Fixed axle for the two free-running rear wheels of a sewer rover. Distances run from its middle, the same to both sides.

- It lies in bushes with 20.1 mm bores, from 112 to 148, set in a tube across the hull.
- Each wheel turns on two 6004 bearings (20 mm bore), at 148 to 160 and 216 to 228, with a spacer between the inner rings.
- A 5 mm washer with a 13 mm bore closes the stack at 228. The stack must be clamped endwise with about 8 kN.
- Load per wheel: 122 N down at 188, and 122 N sideways at the ground, 200 mm below.
- The tube is open to sewage.
- Two a year.

Since water stands in the tube, the axle is bright stainless 316 bar. It is ground centreless to 19.95 mm, so that bearings and bushes slide on along its whole length.

The plain part ends at 226.5, which is 1.5 mm inside the last ring. The washers therefore press on the rings and not on the axle. Beyond it an M12 thread runs to 250 at each end, behind a relief 9.3 mm across and 3 wide.

Bending is worst at the bush's outer end: 122 × (40 + 200) mm = 29 N m, over 780 mm³, gives 38 MPa. The clamp load matters more: 8.3 kN on the 68 mm² of the relief is 123 MPa, against about 205 MPa yield.

CAD program (CadQuery, mm):

```python
"""Rear axle."""

import cadquery as cq

TRACK = 376
CENTRE_HUB_L = 80
AXLE_D = 19.95
AXLE_HALF = (TRACK + CENTRE_HUB_L) / 2 - 1.5
AXLE_THREAD = 12
AXLE_THREAD_L = 23.5


def turned(*points):
    """Half section (radius, z) of a round piece."""
    return cq.Workplane("XZ").polyline(points).close()


AXLE_RELIEF = (9.3, 3)  # diameter and width

r, m, end, (relief, wide) = AXLE_D / 2, AXLE_THREAD / 2, AXLE_HALF + AXLE_THREAD_L, AXLE_RELIEF
half = [
    (r, AXLE_HALF - 1),
    (r - 1, AXLE_HALF),
    (relief / 2, AXLE_HALF),
    (relief / 2, AXLE_HALF + wide),
    (m, AXLE_HALF + wide),
    (m, end - 1.2),
    (m - 1.2, end),
    (0, end),
]
axle = turned(*[(x, -z) for x, z in half[::-1]], *half).revolve(360, (0, 0, 0), (0, 1, 0))

result = axle
```
